The gripper of a packing robot hangs 142 mm below the plate on the tool flange, and this post carries it. Both neighbours, the plate above and the frame below, have a square pocket 24 mm wide and 4 mm deep with drilled-out corners, and four M5 countersunk screws on a 14 mm square that enter the post by up to 17.5 mm. Two air manifolds go on opposite sides, each with two M3 screws 15 mm apart, centred 32 mm below the upper plate's face. A hard stop of the robot twists or bends the post with up to 113 N m. 300 a year; light weight matters.

A 25 mm square bar of 6061-T6 gives flat sides for the manifolds and is a stock size, so it only needs sawing and work on ends and threads. The weakest section in bending is the threaded end: 24 mm square less four M5 holes leaves a section modulus of about 1,970 mm³ when bent square to its sides, and 113 N m gives 57 MPa. The tool turns, so the post can also be bent across its corners: there the modulus is about 1,395 mm³ and the stress 81 MPa, about a third of the 240 MPa at which 6061-T6 yields.

Both ends are milled to a 24.04 mm square. That presses into the 24 mm pockets and carries the twist without play, which screw friction alone would not. The squares are 4.5 mm long for pockets 4 mm deep, so the end faces seat on the pocket floors and set the 142 mm. A 0.3 mm chamfer starts the press fit.

The M5 threads are 19 mm deep, past the screws' 17.5 mm. The manifolds' M3 threads are 9 mm deep, three diameters in aluminium.

The part in FreeCAD (millimetres):

```python
"""Stem."""

import FreeCAD as App
import Part
from FreeCAD import Vector

PITCH = {2.5: 0.45, 3: 0.5, 4: 0.7, 5: 0.8, 6: 1, 8: 1.25, 10: 1.5}
STEM, STEM_L = 25, 142
STEM_M, STEM_PITCH, STEM_THREAD_L = 5, 14, 19
TENON = 24
TENON_L = 4.5
TENON_PRESS = 0.04
TENON_LEAD = 0.3
MORTISE_L = 4
UNION_PITCH = 15
UNION_DOWN = 32
UNION_M = 3
UNION_THREAD_L = 9
DOWN = Vector(0, 0, -1)
UP = Vector(0, 0, 1)


def drill(shape, places, d, depth):
    return shape.cut([Part.makeCylinder(d / 2, depth, at, into) for at, into in places])


def tap(shape, places, m, depth):
    """Blind threads, with the core hole three pitches deeper."""
    shape = drill(shape, places, m, depth)
    return drill(shape, places, round(m - PITCH[m], 1), depth + 3 * PITCH[m])


def stem_screws(z, into):
    p = STEM_PITCH / 2
    return [(Vector(x, y, z), into) for x in (-p, p) for y in (-p, p)]


def union_screws(y, into):
    return [(Vector(0, y, -UNION_DOWN + side * UNION_PITCH / 2), into) for side in (-1, 1)]


def stem_sides(y):
    """The manifolds' screws, on opposite faces of the stem."""
    return union_screws(-y, Vector(0, 1, 0)) + union_screws(y, Vector(0, -1, 0))


STEM_ENDS = [(MORTISE_L, DOWN), (-STEM_L - MORTISE_L, UP)]


def block(width, length):
    """A square bar, centred on the stem's middle."""
    corner = Vector(-width / 2, -width / 2, -STEM_L / 2 - length / 2)
    return Part.makeBox(width, width, length, corner)


def make_stem():
    tenon = block(TENON + TENON_PRESS, STEM_L + 2 * MORTISE_L)
    end_edges = [e for e in tenon.Edges if e.BoundBox.ZLength < 0.01]
    tenon = tenon.makeChamfer(TENON_LEAD, end_edges)
    stem = tenon.fuse(block(STEM, STEM_L + 2 * (MORTISE_L - TENON_L))).removeSplitter()
    ends = [place for z, into in STEM_ENDS for place in stem_screws(z, into)]
    stem = tap(stem, ends, STEM_M, STEM_THREAD_L)
    return tap(stem, stem_sides(STEM / 2), UNION_M, UNION_THREAD_L)


result = make_stem()
Part.show(result)
```
